A cam lever on a hose coupling turns on this pin, which spans two ears of glass-filled polypropylene.

- The ears are 9.3 mm thick and 10.6 mm apart, 29.2 mm over their outer faces.
- Their holes are reamed to 5.93 mm; the one that the pin enters first has a 6.5 mm countersink.
- The lever between them is 10 mm wide, with a 6.0 mm hole.
- The lever loads the pin with 1,450 N across its axis.
- It must stay in through years of shaking, with nothing standing out to catch a hand or hose.
- It must not split the ears.
- It goes in from one side in a single push.
- Rain and waste water reach it.

The yearly need is 100,000.

Taking the ears' support at mid-thickness, the bending moment is 725 x 9.95 - 1,450 x 10 / 8 = 5,400 N·mm. On a 5.9 mm pin that is 270 MPa, which cold-drawn stainless 304 wire carries well. The pin is cut from such wire and headed, with no turning.

The 5.9 mm shank slides through both ears with 0.03 mm of play, and the lever turns freely on it. Only the last 4 mm hold: a straight knurl, 6.1 mm over its crests, bites into the ear that the pin enters first. Its 20 grooves are 0.3 mm deep and nearly meet, so the sharp crests cut into the plastic instead of only spreading it. Trial pieces should still be checked for cracks.

A 0.5 mm chamfer leads the smooth end in. At 28.8 mm long, the pin sits 0.2 mm below both outer faces.

CAD program (FreeCAD, mm):

```python
"""Pivot pin."""

import FreeCAD as App
import Part
from FreeCAD import Vector

PIN_D, PIN_LENGTH, PIN_LEAD = 5.9, 28.8, 0.5
KNURL_D, KNURL_LENGTH, KNURL_TEETH, KNURL_DEPTH, KNURL_GROOVE = 6.1, 4, 20, 0.3, 1  # sharp crests, which cut into the upper ear

pin = Part.makeCylinder(PIN_D / 2, PIN_LENGTH)
pin = pin.makeChamfer(PIN_LEAD, [e for e in pin.Edges if e.BoundBox.ZMax < 0.01])
knurl = Part.makeCylinder(KNURL_D / 2, KNURL_LENGTH, Vector(0, 0, PIN_LENGTH - KNURL_LENGTH))
pin = pin.fuse(knurl).removeSplitter()

# the V groove is KNURL_GROOVE wide at the rim and runs on past it
profile = Part.makePolygon([
    Vector(KNURL_D / 2 - KNURL_DEPTH, 0, PIN_LENGTH),
    Vector(KNURL_D / 2 + KNURL_DEPTH, -KNURL_GROOVE, PIN_LENGTH),
    Vector(KNURL_D / 2 + KNURL_DEPTH, KNURL_GROOVE, PIN_LENGTH),
    Vector(KNURL_D / 2 - KNURL_DEPTH, 0, PIN_LENGTH),
])
groove = Part.Face(profile).extrude(Vector(0, 0, -KNURL_LENGTH))
for i in range(KNURL_TEETH):
    pin = pin.cut(groove.rotated(Vector(0, 0, 0), Vector(0, 0, 1), i * 360 / KNURL_TEETH))

result = pin.removeSplitter()
Part.show(result)
```
